After floor cleaning, a 230 kg rack is rolled back, and a plunger on its side drops into this socket to fix its place; a second socket elsewhere sets only the angle. The plunger is 12 mm across with a 1.5 mm chamfer. Above the floor, its tip stops at 4 mm when locked with the rack on its feet, and at 1.5 mm on its castors. Drawn up, it clears the floor by 24.5 mm on castors. The place must repeat within 0.5 mm. The worst sideways push is 1,070 N, if the rack's drive ever runs at full force. The socket stays on a wet-mopped cleanroom floor. Forty a year.

The socket must be tall enough for the plunger to hold and low enough for it to roll over. A 12.7 mm plate gives 8.7 mm of engagement on the feet and leaves 11.8 mm under the raised plunger. Above the plunger's chamfer 7.2 mm of this bears, on a round wall of 6.1 mm radius that follows the plunger's 6 mm closely. At 1,070 N the Hertz pressure there is about 120 MPa, so soft 304, which yields at about 205 MPa, takes it without a dent.

Stainless 304 stands up to mopping without a coating that the plunger would scrape off. The plate is laser-cut, drilled, reamed and tumbled, which takes off its sharp edges.

The opening is a round hole, drilled and then reamed to 12.2 mm. That gives the plunger 0.1 mm each way, so two dockings can differ by 0.2 mm here, and the plunger's play in its 12.2 mm guide bore adds about 0.25 mm: the place repeats within 0.45 mm, inside the 0.5 mm asked. A 12.8 mm square opening would be easier to hit, but with 0.4 mm each way it would let the place differ by 0.8 + 0.25 = 1.05 mm. The plunger's 1.5 mm chamfer leads the tip into the round hole from up to 1.6 mm aside. The plate is 64 mm square, with four 6.6 mm holes on a 46 mm square for M6 floor anchors.

The model, in CadQuery:

```python
"""Pilot socket. Sets the rack's place."""

import cadquery as cq

PLATE_13 = 12.7
CLEAR = {3: 3.4, 4: 4.5, 5: 5.5, 6: 6.6, 8: 9, 16: 17}
PLUNGER_D = 12
PLUNGER_PLAY = 0.2  # in a reamed hole; with the play in the guide, the place repeats within 0.45

socket = (
    cq.Workplane("XY")
    .rect(64, 64)
    .extrude(PLATE_13)
    .edges("|Z")
    .fillet(3)
)
socket = socket.cut(
    cq.Workplane("XY").circle((PLUNGER_D + PLUNGER_PLAY) / 2).extrude(PLATE_13)
)
socket = socket.cut(
    cq.Workplane("XY").rarray(46, 46, 2, 2).circle(CLEAR[6] / 2).extrude(PLATE_13)
)

result = socket
```
